- Holds a robot's wrist cables in the middle of the forearm, so that the twist of the joint behind doesn't reach the plugs ahead.
- The bundle is 11.2 mm thick. It is gripped by a bought split grommet made for a 22 mm hole in a 2 mm wall.
- Datum: the forearm's axis. The piece lies on a flat cast wall with a 58 mm opening round that axis.
- Four M5 screws join this wall to the next casting, at (±30, ±26). Their heads, 8.5 mm across, are on the piece's side and are fully tightened.
- The only way in is straight along the axis, through an opening further ahead. It is 74 mm wide and 66 mm high with rounded corners, and its height narrows to 50 mm in the middle.
- Dry inside, 5 to 40 °C. 500 a year.

The grommet fixes the thickness at 2 mm and the central hole at 22 mm. The four M5 screws are there already, so they clamp the plate too, through 5.5 mm holes, and it needs no screws of its own.

That puts the plate under fully tightened heads. Each bears on a ring of only 33 mm², so I choose steel, which keeps its thickness there better than soft aluminium sheet. Zinc plating keeps rust off.

The outline comes from the way in. It repeats the waisted opening, 1 mm smaller all round: 72 × 64 mm, and 48 mm high at the waist. The plate goes straight through without tilting. At the waist there are still 24 − 11 = 13 mm of steel beside the grommet.

It is flat, with only holes and an outline, so it is laser-cut in one pass.

CAD program (build123d, mm):

```python
"""Harness plate."""

import math
from typing import NamedTuple
from build123d import *

PITCH = {3: 0.5, 4: 0.7, 5: 0.8, 6: 1, 8: 1.25}
CLEAR = {3: 3.4, 4: 4.5, 5: 5.5, 6: 6.6, 8: 9, 10: 11}
SHOULDERED = "shouldered"  # a screw with a plain shoulder, 1 mm thicker than its thread and as long as its grip


def facing(origin, z, x):
    return Location(Plane(origin, x_dir=x, z_dir=z))


def ahead(x, z=0):
    return facing((x, 0, z), (1, 0, 0), (0, 1, 0))


def polar(radius, degrees, centre=(0, 0)):
    return centre[0] + radius * math.cos(math.radians(degrees)), centre[1] + radius * math.sin(math.radians(degrees))


def corners(x, y):
    return [(x, -y), (x, y), (-x, y), (-x, -y)]


def arcs(circles, inset=0):
    """An outline is a band drawn anticlockwise round circles (x, y, r), hollow where r is negative: its arcs as centre, radius, start, sweep."""
    normals = [math.degrees(math.atan2(b[1] - a[1], b[0] - a[0]) - math.acos((a[2] - b[2]) / math.dist(a[:2], b[:2])))
               for a, b in zip(circles, circles[1:] + circles[:1])]
    found = []
    for (x, y, r), start, end in zip(circles, normals[-1:] + normals, normals):
        sweep = (end - start) % 360 if r > 0 else -((start - end) % 360)
        radius = max(r - inset, 1) if r > 0 else r - inset
        shift = (r - inset - radius) / math.cos(math.radians(sweep / 2))
        found.append((polar(shift, start + sweep / 2, (x, y)), radius, start, sweep))
    return found


def outline(circles, inset=0):
    bows = [[polar(r, start + sweep * part, centre) for part in (0, 0.5, 1)] for centre, r, start, sweep in arcs(circles, inset)]
    return Wire([edge for a, b in zip(bows, bows[1:] + bows[:1]) for edge in (Edge.make_three_point_arc(*a), Edge.make_line(a[2], b[0]))])


def prism(place, circles, low, high, inset=0):
    return Solid.extrude(Face(outline(circles, inset)), (0, 0, high - low)).moved(place * Pos(0, 0, low))


def turned(profile, place=Location()):
    """A solid of revolution from (radius, z) points."""
    return Solid.revolve(Face(Wire.make_polygon([(r, 0, z) for r, z in profile])), 360, Axis.Z).moved(place)


def rod(place, diameter, low, high, taper=0):
    return turned([(0, low), (diameter / 2, low), (diameter / 2 - taper * (high - low), high), (0, high)], place)


class Bolts(NamedTuple):
    """Screws in a pattern; place lies on the joint face and looks toward the heads."""
    place: Location
    points: list
    m: int
    length: float
    grip: float
    through: float = 0  # wall of a thread that runs right through
    kind: str = "ISO4762"
    washer: float = 0  # its share of the grip

    @property
    def hole(self):
        return CLEAR[self.m + (self.kind == SHOULDERED)]

    @property
    def thread(self):
        return math.ceil(self.through + 2 * PITCH[self.m] if self.through else self.length - self.grip + 1.5 * PITCH[self.m])

    @property
    def drilled(self):
        return self.thread + math.ceil(2 * PITCH[self.m])

    def spots(self, z=0):
        return [self.place * Pos(x, y, z) for x, y in self.points]

    def heads(self, link=Location()):
        return [link * spot for spot in self.spots(self.grip)]

    def seats(self, link=Location()):
        return [link * spot for spot in self.spots(self.grip - self.washer)]

    def moved(self, place):
        return self._replace(place=place * self.place)

    def tapped(self):
        r, core = self.m / 2, (self.m - PITCH[self.m]) / 2
        profile = [(0, 0.5), (r, 0.5), (r, -self.thread), (core, -self.thread), (core, -self.drilled), (0, -self.drilled - 0.36 * core)]
        return [turned(profile, spot) for spot in self.spots()]

    def clear(self):
        return [rod(spot, self.hole, -1, self.grip + 1) for spot in self.spots()]

    def threads(self):
        return [{"male": False, "d": self.m, "pitch": PITCH[self.m], "from": list(a.position), "to": list(b.position)}
                for a, b in zip(self.spots(), self.spots(-self.through or -self.thread))]


GROMMET_D = 22
TUBE_FRONT = 251
TUBE_FLANGE = 11
HAND_FLANGE, HARNESS_PLATE_T = 10, 2
TUBE_BOLTS = Bolts(ahead(TUBE_FRONT), corners(30, 26), 5, 20, HAND_FLANGE + HARNESS_PLATE_T, TUBE_FLANGE)
CROTCH_OPENING = [(31, -27, 6), (31, 27, 6), (0, 55, -30), (-31, 27, 6), (-31, -27, 6), (0, -55, -30)]  # the waisted opening through which the plate comes in

with BuildPart() as plate:
    add(prism(Location(), CROTCH_OPENING, 0, HARNESS_PLATE_T, 1))
    Hole(GROMMET_D / 2)
    with Locations(TUBE_BOLTS.points):
        Hole(CLEAR[TUBE_BOLTS.m] / 2)

result = plate.part
```
